The conductor of a 1.1 kW induction motor's rotor is formed inside a laminated steel core, 64.4 mm across and 90 long. The core has 18 closed slots of 54 mm² each, from radius 19 to 31.7, twisted by 20° from end to end. The conductor must join all the slots at both ends, where the current of a two-pole, 50 Hz field gathers, and give 3.8 Nm at about 2,800 rpm; the shaft is up to 26 mm across, the winding's ends leave a 67 mm bore, and fixed parts begin 15 mm beyond the core's faces. Production is 20,000 a year.

Twisted, closed slots can only be filled by casting in place. The cage is cast into the core in a gravity die, in A356, which flows well into long, narrow slots. It conducts less well than pure aluminium, and at 2,800 rpm the rotor loses 1,100 × 0.067 / 0.933 = 79 W.

The bars take the slots' shape. The end rings are the free choice. With 18 bars and two poles, a ring carries 1 / (2 sin 10°) = 2.9 times a bar's current, so it needs about 156 mm² to run at the same density. Each ring is 12 mm long and reaches from about radius 14 to 31.8, some 209 mm², so the rings run cooler than the bars.

The rings cover the slots' full depth, clear the shaft by at least 1 mm and the winding by 1.7, and end 3 mm short of the nearest fixed part.

CAD program (FreeCAD, mm):

```python
"""Cage."""

import FreeCAD as App
import Part
from FreeCAD import Vector
from math import cos, radians, sin

STACK_L = 90
BARS, BAR_CENTRE, BAR_R, BAR_FLANK, SKEW, END_RING = 18, 28.8, 2.9, 9.5, 20, 12


def slot_outline(flank, radius, count):
    """A slot about the centre of its round end; the teeth between slots are parallel."""
    a = radians(180 / count)
    x, y = -radius * sin(a), radius * cos(a)
    mouth_x, mouth_y = x - flank * cos(a), y - flank * sin(a)
    start, end = Vector(x, -y, 0), Vector(x, y, 0)
    mouth_end, mouth_start = Vector(mouth_x, mouth_y, 0), Vector(mouth_x, -mouth_y, 0)
    return Part.Wire([
        Part.Arc(start, Vector(radius, 0, 0), end).toShape(),
        Part.LineSegment(end, mouth_end).toShape(),
        Part.LineSegment(mouth_end, mouth_start).toShape(),
        Part.LineSegment(mouth_start, start).toShape(),
    ])


def rotor_bars():
    """Skewed by one pitch, so that the rotor starts from any position."""
    sunk = END_RING / 2  # length of bar inside each end ring
    section = slot_outline(BAR_FLANK, BAR_R, BARS).translated(Vector(BAR_CENTRE, 0, 0))
    helix = Part.makeHelix(STACK_L * 360 / SKEW, STACK_L + 2 * sunk, BAR_CENTRE)
    bar = Part.Wire(helix.Edges).makePipeShell([section], True, True)
    bar.translate(Vector(0, 0, -sunk))
    start = -SKEW * sunk / STACK_L
    return [
        bar.rotated(Vector(0, 0, 0), Vector(0, 0, 1), start + i * 360 / BARS)
        for i in range(BARS)
    ]


base = Vector(0, 0, -END_RING)
ring = Part.makeCylinder(31.8, END_RING, base).cut(Part.makeCone(14.7, 14, END_RING, base))
outer_rims = [
    e for e in ring.Edges
    if isinstance(e.Curve, Part.Circle) and abs(e.CenterOfMass.z + END_RING) < 0.01
]
ring = ring.makeFillet(1, outer_rims)
top_ring = ring.mirror(Vector(0, 0, STACK_L / 2), Vector(0, 0, 1))

cage = ring.multiFuse([top_ring] + rotor_bars()).removeSplitter()

result = cage
Part.show(result)
```
